- Holds both wings of a small aircraft against sliding off. It lies across the fuselage; each wing must click on by itself and let go at the press of a thumb.
- Datum: the aircraft's centre (x) and the wing's underside (z).
- It is bonded in slots 13.2 × 3.2 mm in the fuselage sides, from z 13.4, which keeps it from sliding lengthwise, and enters wing pockets 13.5 × 3.4 mm that end at x ±84.5.
- In each wing, at x ±73, a sprung pin stands upright: 4 mm stem above, 7 mm barrel below. The barrel's shoulder rests at z 16.7, with a cone from 2.4 to 3.5 mm radius just below it, 0.8 mm high. The pin can be pressed down 4 mm.
- Worst pull: a 0.7 kg wing at 15 g sideways, 100 N.
- 150 a year.

The bar works as a double-ended keyhole plate. A 7.5 mm hole at x ±73 takes the barrel, and a 4.6 mm slot from there to the end lets only the stem through. Pressed down 4 mm, the shoulder drops to z 12.7, clear of the bar's underside at 13.5, and the wing slides off.

For clicking on, the underside of each prong is milled to a ramp, 7 mm long and 2.6 mm high. Its tip edge then stands at z 16.1, level with the pin's cone, and drives the pin down. The ramp begins at x 77, outside the place where the barrel bears, so that edge keeps its full 3 mm.

At the hole 5.5 × 3 mm of metal remains, half on each side: 100 N gives 6 MPa of plain tension. But the barrel bears on the slot's two corners and pries the prongs apart. Each takes 50 N along the bar and 44 N across it, which makes 270 N mm at the hole; on a section modulus of 3.8 mm³ that adds 71 MPa. The sum, about 80 MPa, is a sixth of the alloy's yield strength of some 500 MPa. Strength isn't the reason for 7075-T6; its hardness is, since steel pins rub on thin prongs. The outline, 168 × 13 mm, is laser cut from 3 mm sheet.

The part in FreeCAD (millimetres):

```python
"""Latch bar. Ties the two wings together through the fuselage. The ramps under its prongs press each latch pin down, until its barrel springs up into the keyhole. z counts from the bar's underside, which lies 13.5 above the wing's."""

import FreeCAD as App
import Part
from FreeCAD import Vector

LATCH_X = 73
LATCH_BAR_END = LATCH_X + 11
LATCH_RAMP = (7, 2.6)
LATCH_BAR_T = 3
LATCH_BAR_W = 13
LATCH_STEM_D = 4
LATCH_BARREL_D = 7

bar = Part.makeBox(2 * LATCH_BAR_END, LATCH_BAR_W, LATCH_BAR_T, Vector(-LATCH_BAR_END, -LATCH_BAR_W / 2, 0))
bar = bar.makeFillet(1.5, [e for e in bar.Edges if e.BoundBox.ZLength > LATCH_BAR_T / 2])

barrel_hole = Part.makeCylinder(LATCH_BARREL_D / 2 + 0.25, LATCH_BAR_T, Vector(LATCH_X, 0, 0))
stem_width = LATCH_STEM_D + 0.6
stem_slot = Part.makeBox(16, stem_width, LATCH_BAR_T, Vector(LATCH_X, -stem_width / 2, 0))
keyhole = barrel_hole.fuse(stem_slot)

length, height = LATCH_RAMP
points = [Vector(x, -LATCH_BAR_W, z) for x, z in ((LATCH_BAR_END - length, 0), (LATCH_BAR_END, 0), (LATCH_BAR_END, height))]
ramp = Part.Face(Part.makePolygon(points + points[:1])).extrude(Vector(0, 2 * LATCH_BAR_W, 0))

for angle in (0, 180):
    for tool in (keyhole, ramp):
        bar = bar.cut(tool.rotated(Vector(0, 0, 0), Vector(0, 0, 1), angle))

result = bar.removeSplitter()
Part.show(result)
```
